In an underwater gripper this part turns a motor's rotation into the push and pull of a rod, and must hold its position with the power off. From the motor-side face of its thrust bearing (8 x 22 x 11 mm, lying from 0 to 11 mm), a keyed bronze nut threaded M8 x 1.25 over 12 mm travels with its rear face from 16.1 to 29.6 mm, and the rod's end comes back to 42.1 mm. The motor's tang, 3 mm thick and 6 mm wide, reaches from -9 to -2 mm in a 14 mm space, where the heads of two motor screws, from -9 to -6.5 mm, leave 11.5 mm between them. Thrust is 1,040 N at worst, both ways, at up to 0.55 N·m and 420 rpm for seconds at a time. The space is greased and sealed, though a rod seal may weep salt water. Yearly need: 60.

Holding without power comes from the thread itself: M8 x 1.25 climbs at 3.2 degrees, and greased steel on bronze has a friction angle above 5.

I turn the screw from 316, so that a weeping seal does not rust it. The core of 32.8 mm² sees 1,040 / 32.8 = 32 MPa.

The thrust goes both ways. When the rod is pulled in, an 11 mm collar behind the bearing takes the load. For the push, I run the M8 thread back to 10 mm, just inside the bearing, so that a thin 4 mm nut can clamp the inner ring. It fits the 5 mm before the travelling nut. Behind the thread the shank is plain 8 mm for the bearing's bore.

The tip ends at 41 mm, 1.1 mm short of the returning rod, and still leaves over 10 mm of thread engaged at full reach. The collar is 8.5 mm long because it also holds the slot, 3.05 mm wide and 7 mm deep, for the motor's tang.

CAD program (build123d, mm):

```python
"""Lead screw. The motor-side face of the thrust bearing is at z = -70; z points to the rod."""

from build123d import *

DOWN = (Align.CENTER, Align.CENTER, Align.MAX)
MOUNT_L = 12
TANG = 3
TANG_L = 10
ROD_D = 10
TANG_DEEP = 7
LEAD_D = 8
LEAD_TIP = -29
THRUST_AT = -70


def outline(corners, on=Plane.XY):
    """A flat outline through corners (x, y, radius)."""
    with BuildSketch(on) as sketch:
        with BuildLine():
            Polyline(*[c[:2] for c in corners], close=True)
        make_face()
        for x, y, *radius in corners:
            if radius and radius[0]:
                fillet(sketch.vertices().sort_by_distance((x, y, 0))[0], radius[0])
    return sketch.sketch


def section(*corners):
    """The half section of a round piece through corners (diameter, z, chamfer)."""
    plain, points = [Vector(c[0] / 2, c[1]) for c in corners], []
    for k, (corner, here) in enumerate(zip(corners, plain)):
        neighbours = plain[k - 1], plain[(k + 1) % len(plain)]
        points += [here + (p - here).normalized() * corner[2] for p in neighbours] if corner[2:] else [here]
    return outline([(p.X, p.Y) for p in points], Plane.XZ)


with BuildPart() as part:
    end = THRUST_AT - MOUNT_L + 3.5
    revolve(section((0, LEAD_TIP), (LEAD_D, LEAD_TIP, 0.8), (LEAD_D, THRUST_AT), (11, THRUST_AT, 0.2), (11, end, 0.4), (0, end)), Axis.Z)
    with Locations((0, 0, end + TANG_DEEP)):
        Box(2 * ROD_D, TANG + 0.05, TANG_L, align=DOWN, mode=Mode.SUBTRACT)

result = part.part
```
